To steady a machine saddle during a cut, an M10 clamping lever is screwed inward against the side of a rail, and this piece carries the lever. Heights are from the rail's seat: the lever's axis is at 21 mm, the saddle's underside at 37, with two holes for M8 screws from above, 32 mm apart and 129 from the bed's centreline; guide blocks beside it reach out to 116 mm, and the saddle's edge is at 140. The lever's stud is 50 mm long, its tip meets the rail at 100 mm, and a firm pull gives about 2.5 kN. Coolant and chips reach it; 24 a year.

The clamping force pushes the block outward, 16 mm below its seat, so it tries to tip: 2.5 kN x 16 mm = 40 N m. Over half the block's 22 mm width that is 3.6 kN, or 1.8 kN for each M8 screw, well below its preload.

The width comes from the room. From 118 to 140 mm the block clears the guide blocks by 2 mm and ends flush with the saddle, and the lever's handle turns 10 mm outside it. The M10 thread runs through all 22 mm.

C45 is chosen because the lever is worked often, and a thread in aluminium would wear. The block is milled from a sawn blank, 54 x 22 x 29 mm, tapped from the top and from one side, and blackened. The two M8 holes pass the cross thread with 7 mm of metal between.

CAD program (FreeCAD, mm):

```python
"""Lock block."""

import FreeCAD as App
import Part
from FreeCAD import Vector

GUIDE_H = 42
SADDLE_LIP = 5
LOCK_W, LOCK_L, LOCK_BOLT_Y, LOCK_Z = 22, 54, 16, 21
LOCK_TOP = GUIDE_H - SADDLE_LIP
LOCK_UNDER = 8
METRIC = {4: (0.7, 4.5, 8, 7, 3), 5: (0.8, 5.5, 10, 8.5, 4), 6: (1, 6.6, 11, 10, 5), 8: (1.25, 9, 15, 13, 6), 10: (1.5, 11, 18, 16, 8), 12: (1.75, 13.5, 20, 18, 10), 16: (2, 18, 26, 24, 14)}
PX = Vector(1, 0, 0)
NZ = Vector(0, 0, -1)
BOTH = (-1, 1)


def tapped(at, way, size, depth, through=False):
    pitch = METRIC[size][0]
    d = round(size - pitch + 0.01, 1)
    drilled = depth if through else depth + round(3 * pitch)
    return at, way, d, drilled, size, depth


def drill(shape, *patterns):
    for at, way, d, depth, thread, thread_depth in patterns:
        for p in at:
            shape = shape.cut(Part.makeCylinder(d / 2, depth, p, way))
            shape = shape.cut(Part.makeCylinder(thread / 2, thread_depth, p, way))
    return shape


def slab(x0, x1, y0, y1, z0, z1, radius=0, about=Vector(0, 0, 1)):
    """A box between these faces; a radius rounds its edges along one axis."""
    box = Part.makeBox(abs(x1 - x0), abs(y1 - y0), abs(z1 - z0), Vector(min(x0, x1), min(y0, y1), min(z0, z1)))
    if not radius:
        return box
    edges = [e for e in box.Edges if e.tangentAt(e.FirstParameter).cross(about).Length < 1e-6]
    return box.makeFillet(radius, edges)


LOCK_FIX = tapped([Vector(0, s * LOCK_BOLT_Y, LOCK_TOP) for s in BOTH], NZ, 8, 18)
LOCK_SCREW = tapped([Vector(-LOCK_W / 2, 0, LOCK_Z)], PX, 10, LOCK_W, True)


def make_lock_block():
    block = slab(-LOCK_W / 2, LOCK_W / 2, -LOCK_L / 2, LOCK_L / 2, LOCK_UNDER, LOCK_TOP, 2)
    return drill(block, LOCK_FIX, LOCK_SCREW).removeSplitter()


result = make_lock_block()
Part.show(result)
```
